A server power supply is locked in its bay by this part, which must spring back by itself and let go when a thumb presses left with at most 15 N at x 51.5, y −15.5, z 33.8 (mm from the case's lower left front corner: x right, y back, z up). It is held by 3 mm rivets at y 50 and 61, z 30.5, on a case wall with faces at x 67.2 and 68, passes over a cord plug whose top is at z 30.9, and needs a catch that stands 2.2 out through a wall window at y 4.8 to 13, z 35.1 to 37.9, with its holding face at y 5.3 and a 150 N pull on it. At y 0.4 it has 3.5 of travel inward; a plastic finger is pinned to it at x 57.3 and 62.1, y −4.6, z 33.4. A plastic thumb tab with a slot of 1 × 3.6, centred on x 51.5, z 33.8, slides onto it from the front up to y −11 and is staked from below at y −14, and 200,000 are made a year.

One strip does it all: a leaf along the wall, a catch folded out of its edge, and an arm that turns across above the plug and forward to the thumb. It is 1 mm stainless 420, formed soft with 1.5 mm bend radii in a progressive die, then hardened to 45 HRC.

Thickness sets the force. At 1 mm I estimate 7.6 N to sink the catch flush; 1.5 mm would need 26 N. The leaf is 6 mm wide and grows to 9.6 toward the rivets. At the front rivet, 65.5 mm from the thumb, 6.5 mm is left beside the hole, and the stress is 7.6 × 65.5 / 1.08 mm³ = 460 MPa, against a yield near 1200.

The catch has a square front face to hold and a ramp behind, so pushing the module in bends the leaf. A pull acts outboard of the leaf and presses it onto the wall. In front the strip narrows to 4.4 mm, from z 31.2, to clear the plug.

The model, in OpenSCAD:

```openscad
// Latch arm. A spring leaf on the cover's right wall; its catch has a square front and a ramp behind.

$fn = 96;

WIDTH = 68;
SHEET = 0.8;
STRIP = 1;
ARM_BEND = 1.5;
ARM_Z = [31.2, 35.6];
ARM_END = 66;
ARM_X = WIDTH - SHEET - STRIP / 2;
CROSS_Y = -4.6;
LEG_X = 51.5;
LEG_END = -18;
ARM_MID = (ARM_Z[0] + ARM_Z[1]) / 2;
RIVETS = [[50, 30.5], [61, 30.5]];
RIVET_HOLE = 3.1;
CATCH_Y = [5.3, 12.5];
CATCH_Z = 36.6;
CATCH_OUT = 2.2;
TAB_Y = -11;
TANG = 3.6;
TAB_Z = ARM_Z[1] - TANG / 2;
NOTCH_IN = 3;
NOTCH = [2.4, 1.2];  // the tab is heat-staked into this notch of the tang
PEG_X = 59.7;  // the interlock is heat-staked to the arm
PEG_PITCH = 4.8;
PEG_D = 1.9;

inner = ARM_X - STRIP / 2;
tip = WIDTH + CATCH_OUT;
top = CATCH_Z + STRIP;
outer = inner + STRIP;
left = LEG_X - STRIP / 2;
front = CROSS_Y - STRIP / 2;
back = CROSS_Y + STRIP / 2;
reach = ARM_BEND + STRIP;  // outer radius of each bend
eps = 0.01;

function arc(centre, r, from, to, steps = 24) =
    [for (i = [0:steps])
        let (a = from + (to - from) * i / steps)
        centre + r * [cos(a), sin(a)]];

// a plate drawn in Y and Z, its near face at x
module plate(x, thickness = STRIP) {
    translate([x, 0, 0])
        rotate([90, 0, 90])
            linear_extrude(thickness)
                children();
}

// the bent strip, seen from above
module strip() {
    arm_bend = [outer - reach, front + reach];
    leg_bend = [left + reach, back - reach];
    translate([0, 0, ARM_Z[0]])
        linear_extrude(ARM_Z[1] - ARM_Z[0])
            polygon(concat(
                [[outer, CATCH_Y[1]]],
                arc(arm_bend, reach, 0, -90),
                arc(leg_bend, ARM_BEND, 90, 180),
                [[left + STRIP, TAB_Y], [left, TAB_Y]],
                arc(leg_bend, reach, 180, 90),
                arc(arm_bend, ARM_BEND, -90, 0),
                [[inner, CATCH_Y[1]]]
            ));
}

module root() {
    plate(inner)
        difference() {
            union() {
                offset(r = 2) offset(delta = -2)
                    polygon([[10.8, ARM_Z[0]], [12.4, 29.6], [32, 29.6], [42, 26],
                             [ARM_END, 26], [ARM_END, ARM_Z[1]], [10.8, ARM_Z[1]]]);
                // the corners at the strip stay sharp
                polygon([[10.8, ARM_Z[0]], [12.4, 29.6], [32, 29.6],
                         [32, ARM_Z[1]], [10.8, ARM_Z[1]]]);
            }
            for (p = RIVETS)
                translate(p) circle(d = RIVET_HOLE);
        }
}

module tang() {
    chamfer = 0.6;
    low = TAB_Z - TANG / 2;
    high = TAB_Z + TANG / 2;
    plate(left)
        difference() {
            polygon([[LEG_END, low + chamfer], [LEG_END + chamfer, low],
                     [TAB_Y + eps, low], [TAB_Y + eps, high],
                     [LEG_END + chamfer, high], [LEG_END, high - chamfer]]);
            // notch
            translate([TAB_Y - NOTCH_IN, low])
                square([NOTCH[0], 2 * NOTCH[1]], center = true);
        }
}

// bend relief
module relief() {
    plate(inner - eps, STRIP + 2 * eps)
        translate([(CATCH_Y[0] + CATCH_Y[1]) / 2, CATCH_Z])
            offset(r = 0.5) offset(delta = -0.5)
                square([CATCH_Y[1] - CATCH_Y[0] + 2 * STRIP, 2 * ARM_BEND + 0.4], center = true);
}

module catch() {
    bend = [inner + reach, top - reach];
    translate([0, CATCH_Y[1], 0])
        rotate([90, 0, 0])
            linear_extrude(CATCH_Y[1] - CATCH_Y[0])
                polygon(concat(
                    [[inner, ARM_MID]],
                    arc(bend, reach, 180, 90),
                    [[tip, top], [tip, CATCH_Z]],
                    arc(bend, ARM_BEND, 90, 180),
                    [[outer, ARM_MID]]
                ));
}

module ramp() {
    translate([0, 0, ARM_Z[1]])
        linear_extrude(2 * STRIP + eps)
            polygon([[tip, CATCH_Y[0] + 2.8], [tip + eps, CATCH_Y[0] + 2.8],
                     [tip + eps, CATCH_Y[1] + eps], [WIDTH, CATCH_Y[1] + eps],
                     [WIDTH, CATCH_Y[1]]]);
}

module peg_holes() {
    for (side = [-1, 1])
        translate([PEG_X + side * PEG_PITCH / 2, CROSS_Y, ARM_MID])
            rotate([90, 0, 0])
                cylinder(d = PEG_D, h = 2 * STRIP, center = true);
}

difference() {
    union() {
        difference() {
            union() {
                strip();
                root();
                tang();
            }
            relief();
        }
        catch();
    }
    ramp();
    peg_holes();
}
```
